- Leads 40 g of soaked gel beads, 7 to 8 mm across, one by one into a toy launcher. Wet and slippery; rinsed often.
- Frame: x left, y rearward, z up; the launcher's bore is at z 143.
- Feed port: 8.4 mm hole facing up at (0, −37), top at z 148.8.
- Hopper around it: inside x ±37, y −45 to 21, but only y −43.5 to 19 within x ±8. Stays press down at z 196; two ribs at x ±26 to 27 support it from below at z 175.5. Screw posts 8.2 across stand at (±30, −39.5) and (±29.5, 15.8).
- Opening in the floor below, z 168 to 171: x ±11.8, y −43.4 to 18.8.
- A stirring finger on the launcher enters from below at x −6.4 to −4.7, between y −44 and −35, up to z 171, and moves up to 11.2 mm rearward at each shot. Its arm, at x −10.2 to −6.4 and y −44 to −40.5, reaches z 155.6 and moves with it.
- Launcher case under the trough: x ±12, from y −29 rearward; its top rises from z 155 there to 157 at y 38.
- 50,000 a year.

Beads arch over any outlet, so the shape has to bring them to one place and let the finger break the arch. PP suits wet, sticky gel and rinsing, and a thin moulded tub of 1.2 mm draws from its mould in one direction.

Both side floors fall at 14° to a trough in the middle. The trough falls forward at about 17° to the chute. Its left flank is much steeper than its right, so an arch leans toward the finger on the right. A slot in that side lets the finger in and gives it its full stroke.

The chute is 8.8 mm across flats. An 8 mm bead passes with 0.8 to spare, and two 7 mm beads can't go abreast. It ends 0.4 mm above the port.

The rim's corners are cut off to pass the four screw posts. About 37 cm² of area over 20 mm gives 74 cm³, against 67 for 40 g of loosely packed beads.

The model, in CadQuery:

```python
"""Hopper funnel."""

from math import cos, radians, sin, tan
import cadquery as cq

DRAFT = 1.0
BORE_Z = 143
POD_X = (6, 39)
FUNNEL_WALL, FUNNEL_RIM, FUNNEL_FALL, TROUGH_HALF, TROUGH_Z, CHUTE_AF = 1.2, 196, 14, 11.5, (155.6, 171.6), 8.8
PORT_X = -37
SPOUT_D = 11.6
TAPPET_TRAVEL = 11.2
STIRRER, STIRRER_X = [(-44, 12.6), (-41, 16), (-36, 28), (-34.8, 28), (-37, 16), (-40.5, 12.6)], (4.7, 6.4)  # its outline, and how far right of the bore
SIDES = (1, -1)


def polar(r, angle, at=(0, 0)):
    return at[0] + r * cos(radians(angle)), at[1] + r * sin(radians(angle))


def rect(x0, x1, y0, y1):
    return [(x0, y0), (x1, y0), (x1, y1), (x0, y1)]


def octagon(w, h, corner, at=(0, 0)):
    a, b = w / 2, h / 2
    quarter = [(a, corner - b), (a, b - corner), (a - corner, b), (corner - a, b)]
    return [(at[0] + s * x, at[1] + s * y) for s in SIDES for x, y in quarter]


def both(half):
    """An outline from its half on the +x side."""
    return half + [(-x, y) for x, y in reversed(half) if x]


def anticlockwise(points):
    return points if sum(a[0] * b[1] - a[1] * b[0] for a, b in zip(points, points[1:] + points[:1])) > 0 else points[::-1]


def inset(points, by):
    """The outline with every edge moved inward."""
    points, moved = anticlockwise(points), []
    for before, corner, after in zip(points[-1:] + points[:-1], points, points[1:] + points[:1]):
        a = (cq.Vector(*corner) - cq.Vector(*before)).normalized()
        b = (cq.Vector(*after) - cq.Vector(*corner)).normalized()
        reach = by / (1 + a.dot(b))
        moved.append((corner[0] - (a.y + b.y) * reach, corner[1] + (a.x + b.x) * reach))
    return moved


def prism(points, z0, z1, lean):
    """The outline at z0, extruded to z1 and drafted toward z1."""
    return cq.Workplane("XY", origin=(0, 0, z0)).polyline(points).close().extrude(z1 - z0, taper=lean)


def across(points, plane):
    """A side profile ("YZ") or a front profile ("XZ")."""
    return cq.Workplane(plane).polyline(points).close().extrude(200, both=True)


def block(plan, seam, end, wall=0.0, side=None, front=None):
    """Half of a faceted body: its plan at the seam, drafted down toward its end and trimmed to a side and a front profile.
    With wall, the room inside it, which starts 1 mm past the seam, so that it cuts the mouth open."""
    past = 1 if wall else 0
    body = prism(inset(plan, wall - past * tan(radians(DRAFT))), seam + past, end + wall, DRAFT)
    for profile, plane in ((side, "YZ"), (front, "XZ")):
        if profile:
            body = body.intersect(across(inset(profile, wall), plane))
    return body


def above(line, top=300):
    """A profile of all that lies over this line."""
    return [(-150, top), (-150, line[0][1]), *line, (150, line[-1][1]), (150, top)]


def ridge(line):
    """A front profile from its half on the +x side."""
    return [(-x, z) for x, z in reversed(line)] + line


CHUTE_END = BORE_Z + SPOUT_D / 2 + 0.4


def wing_level(x):
    """The underside of the side floors, this far from the middle."""
    return TROUGH_Z[1] + (x + 1 - TROUGH_HALF) * tan(radians(FUNNEL_FALL))


def at_rim(size, z):
    return size + (FUNNEL_RIM - z) * tan(radians(DRAFT))


def funnel(wall):
    """The funnel's outside; with wall, its room. Both floors fall to a trough, and that to a chute one bead wide.
    The trough's left flank is much steeper than its right, so that any arch of beads leans on the stirrer."""
    (low, high), chute, rear, side = TROUGH_Z, at_rim(CHUTE_AF / 2 + FUNNEL_WALL, CHUTE_END), 18.6, POD_X[1] - 2.3
    front, trough = PORT_X - chute, at_rim(TROUGH_HALF, high)
    wings = above(ridge([(x, wing_level(x)) for x in (TROUGH_HALF - 1, side + 3)]))
    return (
        block(both([(19.5, front), (side, -27), (side, 2.5), (19.5, rear)]), FUNNEL_RIM, high - 3, wall, front=wings)
        .union(block(rect(-trough, trough, front, rear), FUNNEL_RIM, low - 3, wall, side=above([(PORT_X + 4, low), (rear, high - 0.3)]),
                     front=above([polar(15, 140, (-3.4, low)), (-3.4, low), (3.7, low), (3.7 + 11, low + 2 * 11)])))
        .union(block(octagon(2 * chute, 2 * chute, 0.58 * chute, (0, PORT_X)), FUNNEL_RIM, CHUTE_END - 2 * wall, wall))
    )


def stirrer_slot(lean=3):
    """It has its plain outline at the top and widens downward."""
    (near, far), xs = STIRRER_X, [x for x, _ in STIRRER]
    root, tip = CHUTE_END - 1, BORE_Z + STIRRER[1][1] + 2.5
    outline = rect(-far - 0.35, -near + 0.3, min(xs) - 2, max(xs) + TAPPET_TRAVEL + 0.4)
    return prism(inset(outline, -(tip - root) * tan(radians(lean))), root, tip, lean)


result = funnel(0).cut(stirrer_slot()).cut(funnel(FUNNEL_WALL))
```
